This is the middle one of three segments in a prosthetic finger that a cord curls and rubber links straighten. Its two pivots are 27 mm apart. Taking the one nearer the palm as datum, the finger is 17 mm wide there and 15 mm at the far pivot, with its back 5.8 mm above both. The near joint must close by 85° and the far one by 50°, and neither may bend backward; the neighbours' faces lean back by half of each angle. Both links are rubber dumb-bells with a 2.6 mm web and 4 mm heads at 13.6 mm centres, 6 mm wide, centred on the pivots. The 1 mm cord leaves the neighbours 5.6 mm from the near pivot and 5.5 mm from the far one, on the palm side, and pulls up to 75 N. Thirty a year, worn in sweat and light rain.

The end faces do most of the work here. Each takes half of its joint's angle, 42.5° and 25°, so the wedges shut flat on the neighbours at 85° and 50°. Toward the back the faces nearly meet when straight, and stop the finger bending backward.

The link heads sit 6.8 mm inside each pivot, which leaves over 9 mm of solid plastic between the two keyholes. Both keyholes are open on the same side, so that links slide in without tools, past a 0.3 mm lip. They lean 2° toward the back, to press the finger straight.

A straight 2 mm bore joins the two cord mouths. It passes below the link heads with at least 1 mm of wall.

PLA at half infill is enough for 75 N. The segment is printed upright on supports, which keeps layer steps off the visible back, and it is cut flat on the palm side.

CAD program (CadQuery, mm):

```python
"""Middle mid."""

import math
import cadquery as cq

GLUE = 0.2  # bond line, and the play of pieces that are pushed together
FAR = 120  # reach of cutting tools
FIST = (65, 85, 50)
LENGTHS, WIDTHS, BACK, LEVERS = (33, 27, 25), (17.5, 17, 15), 5.8, (9, 5.6, 5.5)
FACE_GAP = 0.1
FINGER_FULL = 2.3
SOLE = 0.5
WEB, HEAD, SPAN, LINK_W, FREE = 2.6, 4, 13.6, 6, 8.4  # dumb-bell of 85 Shore A, cut from rubber since no printer takes TPU
BIAS = 2  # each keyhole leans so far toward the back: the links press the digits straight, and the cords hold them as they rest
LIP, LIP_RAMP, SIDE_WAY = 0.3, 2, 14  # a link slides in from the side, over this lip in the way of each head
CORD_BORE = 2


def half_oval(x, high, z0, z1, full):
    """Half a section across X, from z1 over high to z0."""
    steps, points = 12, []
    for k in range(steps + 1):
        c, s = math.cos(k * math.pi / steps), math.sin(k * math.pi / steps)
        r = (abs(c) ** full + abs(s) ** full) ** (-1 / full)
        points.append(cq.Vector(x, high * r * s, (z0 + z1) / 2 + (z1 - z0) / 2 * r * c))
    ways = [cq.Vector(0, way * high * math.pi / steps, 0) for way in (1, -1)]
    return cq.Edge.makeSpline(points, tangents=ways, parameters=[float(i) for i in range(steps + 1)], scale=False)


def oval(x, w, z0, z1, full):
    return cq.Wire.assembleEdges([half_oval(x, high, z0, z1, full) for high in (w / 2, -w / 2)])


def rod(a, b, d, past=0):
    """A round bar from a to b, and past both."""
    way = b - a
    return cq.Workplane(obj=cq.Solid.makeCylinder(d / 2, way.Length + 2 * past, a - way.normalized() * past, way))


def cord_mouth(k, side):
    """Where the cord leaves the face at joint k, from the pivot. Both mouths meet when the joint is on its stop."""
    lean = math.radians(FIST[k] / 2)
    return cq.Vector(side * math.sin(lean), 0, -math.cos(lean)) * LEVERS[k]


def link_pocket():
    """The keyhole that holds a link, with a mouth that flares for its web to bend. It is open toward -Y, where the link slides in."""
    half, r = LINK_W / 2 + GLUE, HEAD / 2
    profile = (
        cq.Sketch()
        .rect(SPAN, WEB)
        .push([(-SPAN / 2, 0), (SPAN / 2, 0)])
        .circle(r)
        .reset()
        .ellipse(FREE / math.sqrt(3), WEB)
        .clean()
    )
    pocket = cq.Workplane("XZ").placeSketch(profile).extrude(half).mirror("XZ", union=True)
    pocket = pocket.union(cq.Workplane("XZ", origin=(0, -half, 0)).rect(SPAN, WEB).extrude(SIDE_WAY))
    head_way = (
        cq.Workplane("XY")
        .polyline([(0, -half), (r - LIP, -half), (r + 0.1, -half - LIP_RAMP), (r + 0.1, -half - SIDE_WAY), (0, -half - SIDE_WAY)])
        .close()
        .revolve(360, (0, 0, 0), (0, 1, 0))
    )
    for end in (-1, 1):
        pocket = pocket.union(head_way.translate((end * SPAN / 2, 0, 0)))
    return pocket


def joint_gap(k, side, flare=0.7):
    """What joint k takes from the piece on that side: the backs meet when straight, the fronts at the limit."""
    reach, land = 50, BACK - 1.8
    lean = math.tan(math.radians(FIST[k] / 2))
    points = [(0, land), (0, 1.5), (0.5, 0.8), (0.5, -0.5 / lean), (reach * lean, -reach), (-reach, -reach), (-reach, reach),
              (flare * (reach - land), reach)]
    return (
        cq.Workplane("XZ", origin=(0, FAR / 2, 0))
        .polyline([(side * (x + FACE_GAP), z) for x, z in points])
        .close()
        .extrude(FAR)
    )


k = 1

length, width, end = LENGTHS[k], WIDTHS[k], WIDTHS[k + 1]
inlet, outlet = cord_mouth(k, -1), cord_mouth(k + 1, 1) - cq.Vector(length, 0, 0)
swell = (width - 1, width, width, (width + end) / 2, end + 0.3, end - 0.5)
stations = [6 - (length + 10) * i / 5 for i in range(6)]
skin = cq.Solid.makeLoft(
    [oval(x, w, BACK - max(w, end), BACK + min(w - end, 0) / 4, FINGER_FULL) for x, w in zip(stations, swell)]
)
tip_end = (-length, 0, 0)
pocket = link_pocket()
sole = BACK - end + SOLE

result = (
    cq.Workplane(obj=skin)
    .cut(joint_gap(k + 1, 1).translate(tip_end))
    .cut(pocket.rotate((0, 0, 0), (0, 1, 0), BIAS).translate(tip_end))
    .cut(joint_gap(k, -1))
    .cut(pocket.rotate((0, 0, 0), (0, 1, 0), -BIAS))
    .cut(rod(inlet, outlet, CORD_BORE, past=CORD_BORE))
    .cut(cq.Workplane("XY", origin=(0, 0, sole)).rect(FAR, FAR).extrude(-FAR))  # flat on the palm side
)
```
